Three nested compression springs balance a robot's arm. They push rearward on this part, which passes their force to a pull rod.

- Datum: the shoulder of the 40 mm rod. Distances run rearward from it.
- From the shoulder an M24x2 thread runs back 46 mm. Its nut is 36 mm across flats and 24 mm high.
- Outer spring: 196 mm inside, 244 outside, seat at 36 mm.
- Middle spring: 150 inside, 188 outside, seat at 30 mm.
- Inner spring: 112 inside, 142 outside, seat at 24 mm.
- Each spring must stay centred.
- All this slides in a can of 252 mm bore without touching it. At the rear of the stroke the can's lid is 53 mm from the shoulder.
- The force is 13.5 to 36 kN, changing with every arm movement.
- 400 a year are needed.

Everything here is concentric, so the plate is turned from C45. Seats and bore are cut in one chucking, which keeps the springs in line with the rod. It is then blackened.

Three spigots of 194, 148 and 110 mm enter the springs with 2 mm to spare and centre them from inside. The rim is 246 mm across and clears the can by 3 mm all round.

The plate is 48 mm deep, which leaves 5 mm to the lid. A nut behind it would hit the lid, so it sits in a recess 72 mm wide and 30 mm deep, with room for a socket.

That leaves an 18 mm web under the nut. At 36 kN its shear is 36,000 / (π × 36 × 18) = 18 MPa. Bending counts for more: as a disc that rests on the recess's wall and is loaded round its bore, the web sees about 1.9 × 36,000 / 18² = 211 MPa. Normalised C45 of this size yields at 275 MPa, and between 13.5 and 36 kN the stress swings by ±66 MPa, low enough for a load that changes in every cycle. The 24.5 mm bore slips over the thread.

CAD program (build123d, mm):

```python
"""Spring plate. z = 0 is its rear face and z runs forward; the rod's shoulder bears on it at z = 48."""

import math
from typing import NamedTuple
from build123d import *

FORE = (1, 0, 0)
FAR = (0, 1, 0)


class Bore(NamedTuple):
    """A milled round recess with a flat floor and a lead-in; rough is the hole that is there before."""
    out: tuple
    at: tuple
    d: float
    depth: float
    rough: float = 0
    lead: float = 1


class DowelSlot(NamedTuple):
    """The milled seat of a second dowel of diameter d. It points at the first dowel, so it clocks the piece and leaves their distance free."""
    out: tuple
    first: tuple
    at: tuple
    d: float
    depth: float


class Facing(NamedTuple):
    """A machined flat: round (d) or oblong (w, h); hole is what is open in its middle."""
    out: tuple
    at: tuple
    size: tuple
    hole: float = 0


class Spring(NamedTuple):
    """A balancer spring; step is how far its seats lie ahead of the outer one's, in the plate and in the can."""
    wire: float
    outside: float
    coils: float
    step: float
    hand: str


STOCK = 3  # machining stock on castings
LEAD = 0.5  # lead-in chamfer
PITCH = {3: 0.5, 4: 0.7, 5: 0.8, 6: 1, 8: 1.25, 10: 1.5, 12: 1.75, 16: 2, 20: 2.5}  # ISO 261 coarse
SLOT_PLAY, SLOT_TRAVEL = 0.02, 2  # what a dowel's slot is wider and longer than the dowel
ROD_THREAD = 24
SPRINGS = {"Outer": Spring(24, 244, 5.5, 0, "right"), "Middle": Spring(19, 188, 7, 6, "left"), "Inner": Spring(15, 142, 9.5, 12, "right")}
SPRING_SEAT = 12
SPRING_HUB = 48
SPRING_SPIGOTS = [spring.outside / 2 - spring.wire - 1 for spring in SPRINGS.values()]  # the plate holds each spring by its inside, the can by its outside
SPRING_PLATE = [(36, 0, LEAD), (123, 0, 1), *[corner for outer, r, spring in zip([123, *SPRING_SPIGOTS], SPRING_SPIGOTS, SPRINGS.values()) for corner in ((outer, SPRING_SEAT + spring.step, 1), (r, SPRING_SEAT + spring.step))],
                (SPRING_SPIGOTS[-1], SPRING_HUB, 4), (ROD_THREAD / 2 + 0.25, SPRING_HUB, LEAD), (ROD_THREAD / 2 + 0.25, 30, LEAD), (36, 30)]


def end(x):
    return Plane.YZ.offset(x)


def facing(out, at):
    """The plane at a point whose z points out of the metal."""
    return Plane(at, FAR if abs(out[0]) == 1 else FORE, out)


def outline(points, chamfered=False):
    """A face through corners (u, v) or (u, v, size): the size rounds the corner, or chamfers it."""
    corners = [Vector(p[0], p[1]) for p in points]
    spans = []
    for k, p in enumerate(points):
        here = corners[k]
        back, onward = (corners[k - 1] - here).normalized(), (corners[(k + 1) % len(points)] - here).normalized()
        half = math.radians(back.get_angle(onward)) / 2
        size = p[2] if len(p) > 2 else 0
        reach = size if chamfered else size / math.tan(half)
        crown = here + (back + onward).normalized() * (size / math.sin(half) - size) if size else here
        spans.append((here + back * reach, crown, here + onward * reach))
    edges = []
    for k, (first, crown, last) in enumerate(spans):
        if first != last:
            edges.append(Edge.make_line(first, last) if chamfered else Edge.make_three_point_arc(first, crown, last))
        edges.append(Edge.make_line(last, spans[(k + 1) % len(spans)][0]))
    face = Face(Wire(edges))
    return face if face.normal_at().Z > 0 else -face


def turned(profile):
    """The half section (r, z, chamfer) of a turned piece, to be revolved about Z."""
    return Plane.XZ * outline(profile, chamfered=True)


def core_diameter(holes):
    """The drill for a hole: d less the pitch if it is tapped."""
    return round((holes.d - (holes.pitch or PITCH[holes.d])) * 20 + 0.01) / 20 if holes.thread else holes.d


def cutters(cut):
    """The metal that a machining feature takes away."""
    if isinstance(cut, Facing):
        place = facing(cut.out, cut.at)
        if len(cut.size) == 1:
            return [Solid.make_cylinder(cut.size[0] / 2, 2 * STOCK, place)]
        return [Solid.make_box(*cut.size, 2 * STOCK, place.shift_origin(place.from_local_coords((-cut.size[0] / 2, -cut.size[1] / 2, 0))))]
    if isinstance(cut, DowelSlot):
        with BuildSketch(Plane(cut.at, Vector(cut.first) - Vector(cut.at), cut.out), mode=Mode.PRIVATE) as slot:
            SlotCenterToCenter(SLOT_TRAVEL, cut.d + SLOT_PLAY)
        return [Solid.extrude(slot.sketch.face(), -cut.depth * Vector(cut.out))]
    r = cut.d / 2
    if isinstance(cut, Bore):
        mouth = [(r, -cut.lead), (r + cut.lead, 0), (r + cut.lead, 0.5)] if cut.lead else [(r, 0.5)]
        profile, places = [(0, -cut.depth), (r, -cut.depth), *mouth, (0, 0.5)], [cut.at]
    else:
        core = core_diameter(cut) / 2
        point = core / math.tan(math.radians(cut.point / 2)) if 2 * core <= 25 else 0  # larger drills are flat
        profile = [(0, -cut.depth - point), (core, -cut.depth)] + ([(core, -cut.thread), (r, -cut.thread)] if cut.thread and cut.thread < cut.depth else [(r, -cut.depth)] * bool(cut.thread))
        profile += [(r, -cut.sink[1]), (cut.sink[0] / 2, -cut.sink[1]), (cut.sink[0] / 2, 6), (0, 6)] if cut.sink else [(r, 0.5), (0, 0.5)]
        places = cut.at
    tool = Solid.revolve(turned(profile), 360, Axis.Z)
    return [facing(cut.out, at).location * tool for at in places]


def machine(cuts):
    """Cuts faces, bores and holes into the part that is being built."""
    for cut in cuts:
        add(cutters(cut), mode=Mode.SUBTRACT)


def shaft_keyways(keyways):
    """Slots with round ends, sunk into a shaft from +x."""
    with BuildPart() as slots:
        for way in keyways:
            with BuildSketch(end(way.d / 2 - way.key[3])):
                with Locations((0, way.z)):
                    SlotOverall(way.key[2], way.key[0], rotation=90)
            extrude(amount=way.key[1])
    return slots.part


profile = SPRING_PLATE
cuts = ()
keyways = ()

with BuildPart() as piece:
    revolve(turned(profile), Axis.Z)
    machine(cuts)
    if keyways:
        add(shaft_keyways(keyways), mode=Mode.SUBTRACT)

result = piece.part
```
